Behind the last motor of a small robot arm, the wrist housing is open so that leads can be plugged in. The opening needs a lid.

- Housing end: a flat face about 62 mm square with well-rounded corners, 45 mm from the wrist's swing axis.
- Four M2.5 threads, 6 mm deep, on a 44 mm square round the centre.
- A ring of closed-cell foam, 45 mm inside and 52.6 outside, lies in a rebate 1 mm deep. It is 1.5 mm thick when free, and the lid must press it flush all round.
- The motor ends 7 mm inside the face.
- The wrist swings in a fork whose floor lies 89 mm from the swing axis.
- Dust and splashes to IP54, 0 to 45 °C, and knocks from handling.
- Opened for service only.
- 300 pieces a year.

Nothing inside reaches the housing's face, so the lid can be flat. It is laser cut from 5052 sheet, tumbled to soften the edges and painted. No machining is needed.

It is 61 mm square with corners of 17 mm radius, close to the housing's end. Four 2.9 mm holes match the threads. They lie 31 mm from the centre, outside the foam ring, so no screw opens a way past the seal.

The lid bears on metal and the rebate sets the foam's squeeze. The sheet only has to stay flat between screws 44 mm apart. Foam of this kind pushes back with roughly 0.05 MPa, and over the ring's 583 mm² that is about 30 N. Three millimetres of aluminium hardly bends under it, and also stands up to knocks. The edge swings at √(48² + 30.5²) = 57 mm from the axis, far inside the fork.

CAD program (FreeCAD, mm):

```python
"""Wrist cap."""

import FreeCAD as App
import Part
from FreeCAD import Vector

CLEAR = {2.5: 2.9, 3: 3.4, 4: 4.5, 5: 5.5}  # ISO 273
WRIST_CAP = 3
WRIST_SCREWS = 22


def box_outline(x0, y0, x1, y1, r, thick):
    """A plate with its four upright corners rounded."""
    plate = Part.makeBox(x1 - x0, y1 - y0, thick, Vector(x0, y0, 0))
    uprights = [e for e in plate.Edges if abs(e.CenterOfMass.z - thick / 2) < 1e-6]
    return plate.makeFillet(r, uprights)


def four(x, y):
    return [(i * x, k * y) for i in (-1, 1) for k in (-1, 1)]


WRIST_CAP_SCREWS = four(WRIST_SCREWS, WRIST_SCREWS)

cap = box_outline(-30.5, -30.5, 30.5, 30.5, 17, WRIST_CAP)
screws = [Part.makeCylinder(CLEAR[2.5] / 2, WRIST_CAP + 1, Vector(x, y, -0.5)) for x, y in WRIST_CAP_SCREWS]

result = cap.cut(screws)
Part.show(result)
```
